In a camera gimbal, a U-shaped yoke holds the camera head between its arms. One arm ends in a ring 20.5 across with a bore of 17; the arm is 12 wide and runs 20 down from the ring's centre. The pitch motor, 16 across, enters this bore from outside and must be carried by a cover that closes it. The motor's back has three M2 threads, 3.5 deep, on a 10 circle, and its seat lies 1 inside the arm's outer face. An M2 thread in the arm, 14 below the centre, is there to hold the cover. The motor gives 0.015 N m at most. Little room is left beside the yoke, and the part is in plain view. 300 a year.

The cap is both cover and motor mount, so motor and cap go in together as one unit. It is sintered in PA12 and painted, since the piece is small, visible and hardly loaded: 0.015 N m puts 1 N on each motor screw.

A disc 20.5 across matches the ring, and a tail 12 wide runs 19 down the arm to the fixing screw. One screw is enough, because a spigot 16.7 across and 1 deep centres the cap in the bore, and the screw, 14 out, stops it turning.

The plate is 1.5 thick with a 0.6 chamfer. With the spigot, that gives 2.5 under the motor screws, so M2 x 5 screws reach 2.5 into threads 3.5 deep and do not bottom. All four heads are countersunk to keep the outside flat.

CAD program (build123d, mm):

```python
"""Motor cap. Its origin is the ring's centre on the arm's outer face; x runs down the arm, and z points outward."""

from build123d import *

YOKE_POD_D = 20.5
YOKE_POD_BORE = 17
YOKE_CAP_T = 1.5
YOKE = [(20.6, 0), (25.5, 0), (25.5, -20), (19.5, -30), (0, -30), (0, -21.5), (17, -21.5), (20.6, -17)]
YOKE_DEPTH = 12
YOKE_CAP_SCREW = 14
YOKE_CAP_BOSS = 1
TORQUER_PCD = 10
SEAT_PLAY = 0.3
DOWN = (Align.CENTER, Align.CENTER, Align.MAX)
CLEARANCE = {2: 2.4, 2.5: 2.9, 3: 3.4, 4: 4.5}
SUNK_HEAD = {2: 4.5, 3: 6.75}  # ISO 10642


def ring(radius, count, start=0, z=0):
    return [Rot(0, 0, start + 360 * k / count) * Pos(radius, 0, z) for k in range(count)]


def bore(places, d, depth, lead_in=0):
    """Holes that go down from their places."""
    with Locations(*places):
        Cylinder(d / 2, depth, align=DOWN, mode=Mode.SUBTRACT)
        if lead_in:
            Cone(d / 2, d / 2 + lead_in, lead_in, align=DOWN, mode=Mode.SUBTRACT)


def countersink(places, size, depth):
    bore(places, CLEARANCE[size], depth, (SUNK_HEAD[size] - CLEARANCE[size]) / 2)


def torquer_screws(z, flip=False, motor=Pos()):
    return [motor * place * Rot(180 * flip, 0, 0) for place in ring(TORQUER_PCD / 2, 3, 0, z)]


def yoke_cap():
    """A round cap with a tail that runs down the yoke's arm, and a spigot."""
    with BuildPart() as cap:
        with BuildSketch():
            Circle(YOKE_POD_D / 2)
            Rectangle(-YOKE[2][1] - 1, YOKE_DEPTH, align=(Align.MIN, Align.CENTER))
        extrude(amount=YOKE_CAP_T)
        chamfer(cap.faces().sort_by(Axis.Z)[-1].edges(), 0.6)
        Cylinder((YOKE_POD_BORE - SEAT_PLAY) / 2, YOKE_CAP_BOSS, align=DOWN)
        countersink([Pos(YOKE_CAP_SCREW, 0, YOKE_CAP_T)], 2, YOKE_CAP_T)
    return cap.part


with BuildPart() as cap:
    add(yoke_cap())
    countersink(torquer_screws(YOKE_CAP_T), 2, YOKE_CAP_T + YOKE_CAP_BOSS)

result = cap.part
```
